Crews lift the tail of a robotic mower by this handle, with up to 700 N upward anywhere along the grip. It mounts on a vertical 5 mm steel plate with two 9 mm holes, level with each other and 356 mm apart, reached from the plate's inner side. From the plate's outer face, a plastic hull wall ends 16 mm out and has a 22 mm hole in line with each mounting hole; soft foam seals round whatever passes through. The mower's cover ends 86 mm out, and the handle must not stick out beyond it. A gloved hand has to fit behind the grip. It lives in rain, fertiliser and wet grass. The yearly need is 200.

A single bent bar does the whole job: two legs through the hull and a grip between them. Round bar also suits the foam seals.

I choose 20 mm solid bar, which passes the 22 mm holes. If the ends give no help, 700 N at mid-grip makes 700 x 356 / 4 = 62 N m, and 62,300 / 785 = 79 MPa. Stainless 304 yields at about 200 MPa. It also needs no paint, which hands and grit would wear off.

The grip's centre line lies 70 mm from the plate. Its outer side is then at 80 mm, inside the cover, and 44 mm remain between grip and hull for a glove. The corners are bent to a 30 mm centre-line radius.

Each end is faced and tapped M8, 18 mm deep, for screws from inside the plate; lifted at one leg, that joint takes 49 N m, to be tested. The bar is polished after bending.

The model, in build123d:

```python
"""Handle. The plate's outer face lies at x = 184, with +x out of the hull and z up; the bar's centre line is at z = 0."""

import math
from build123d import *

SIDES = (-1, 1)  # left, right
PITCH = {3: 0.5, 4: 0.7, 5: 0.8, 6: 1, 8: 1.25, 10: 1.5, 12: 1.75}


def on(at, up, x=None):
    """The place at a point, with z along up."""
    return Plane(at, x_dir=x, z_dir=up).location


def rounded(*corners):
    """A face from corners (x, y) or (x, y, radius)."""
    runs = []
    for before, corner, after in zip(corners[-1:] + corners[:-1], corners, corners[1:] + corners[:1]):
        p, r = Vector(*corner[:2]), corner[2] if len(corner) > 2 else 0
        a, b = ((Vector(*other[:2]) - p).normalized() for other in (before, after))
        half = math.acos(a.dot(b)) / 2
        runs.append([p + a * (r / math.tan(half)), p + (a + b).normalized() * (r / math.sin(half) - r), p + b * (r / math.tan(half))] if r else [p])
    edges = [Edge.make_three_point_arc(*run) for run in runs if len(run) == 3]
    edges += [Edge.make_line(a[-1], b[0]) for a, b in zip(runs, runs[1:] + runs[:1]) if (a[-1] - b[0]).length > 1e-6]
    face = Face(Wire.combine(edges)[0])
    return face if face.normal_at().Z > 0 else -face


def turned(corners):
    """The solid of an outline (r, z) about z."""
    with BuildPart() as part:
        with BuildSketch(Plane.XZ):
            add(rounded(*corners))
        revolve(axis=Axis.Z)
    return part.part


def tapped(d, depth):
    """A blind tapped hole, down from z = 0, with its drilled run-out."""
    core = round((d - PITCH[d]) * 10 + 0.01) / 20
    return turned([(0, 0), (d / 2, 0), (d / 2, -depth), (core, -depth), (core, -depth - 3 * PITCH[d]), (0, -depth - 3 * PITCH[d] - 0.6 * core)])


AHEAD = (-1, 0, 0)
BACK = (1, 0, 0)
HANDLE = (178, 329)
PLATE_T = 5
REAR_X = 179
HANDLE_D, HANDLE_BEND, HANDLE_X = 20, 30, 254

with BuildPart() as handle:
    with BuildLine() as path:
        FilletPolyline(*((x, s * HANDLE[0]) for x, s in ((REAR_X + PLATE_T, -1), (HANDLE_X, -1), (HANDLE_X, 1), (REAR_X + PLATE_T, 1))), radius=HANDLE_BEND)
    with BuildSketch(Plane((REAR_X + PLATE_T, -HANDLE[0], 0), z_dir=BACK)):
        Circle(HANDLE_D / 2)
    sweep(path=path.line)
    add([on((REAR_X + PLATE_T, s * HANDLE[0], 0), AHEAD) * tapped(8, 18) for s in SIDES], mode=Mode.SUBTRACT)

result = handle.part
```
